When the carriage overruns, something on it has to trip a limit switch and then hit a shock absorber, at either end of the travel. That is this part. It hangs under the carriage's drive plate.

Heights are below the plate's underside, distances to the left of the first of two M6 screws; the second screw is 24 mm to its right. Screws, absorber axes and switches all lie in one upright plane along the travel. The screws pass up through your part and the plate.

- Absorbers: axis at 49 mm. The left one must meet a face at 42 mm, the right one a face at 12 mm.
- Switches: M8 inductive, looking up, with their faces at 61 mm. They detect metal up to 2 mm away and must never be touched.

An absorber takes 11 J over 20 mm. We build 200 machines a year.

The mean push is 11 J / 0.020 m = 550 N, from either side. The two contact faces are 30 mm apart, so one solid post between them serves both absorbers.

The post is 30 × 22 mm and reaches 60 mm down. That leaves 1 mm over the switches, half their range, and the 30 × 22 end covers an M8 face fully. A 10 mm flange runs off to the right under the two screws, with a 6.5 mm radius in the corner.

The push acts 49 mm below the plate, which makes 27 N m. Even if all of that crossed the flange at a 6.6 mm screw hole, the stress would be 27,000 / 257 mm³ = 105 MPa, well inside 6061-T6. The whole outline is milled from one side in 22 mm plate, then anodised.

The model, in CadQuery:

```python
"""Stop lug. Hangs under the X drive plate; it passes over a limit switch and then meets a damper.

x points right and z up. The plate's underside lies at z = 186, the first screw's axis at x = 126, y = 0.
"""

import cadquery as cq

SENSING_OUT = 5
SENSING_GAP = 1
X_PLATE_Z = 186
STOP_ARM_Z = (104, 120)
LUG_X, LUG_HALF, LUG_FLANGE, LUG_SCREW_XS = (84, 114, 160), 11, 10, (126, 150)  # the lug that meets the X dampers and switches
CLEARANCE = {3: 3.4, 4: 4.5, 5: 5.5, 6: 6.6, 8: 9, 10: 11}

LUG_FOOT = STOP_ARM_Z[1] + SENSING_OUT + SENSING_GAP
LUG_OUTLINE = [
    (LUG_X[0], LUG_FOOT),
    (LUG_X[1], LUG_FOOT),
    (LUG_X[1], X_PLATE_Z - LUG_FLANGE),
    (LUG_X[2], X_PLATE_Z - LUG_FLANGE),
    (LUG_X[2], X_PLATE_Z),
    (LUG_X[0], X_PLATE_Z),
]

result = (
    cq.Workplane("XZ")
    .polyline(LUG_OUTLINE)
    .close()
    .extrude(LUG_HALF, both=True)
    .edges("|Y and (<X or <Z or >Z)")
    .fillet(1)
    .edges(cq.selectors.NearestToPointSelector((LUG_X[1], 0, X_PLATE_Z - LUG_FLANGE)))
    .fillet(6.5)
    .edges(cq.selectors.NearestToPointSelector((LUG_X[2], 0, X_PLATE_Z - LUG_FLANGE)))
    .fillet(2)
    .copyWorkplane(cq.Workplane("XY", origin=(0, 0, X_PLATE_Z)))
    .pushPoints([(x, 0) for x in LUG_SCREW_XS])
    .hole(CLEARANCE[6])
)
```
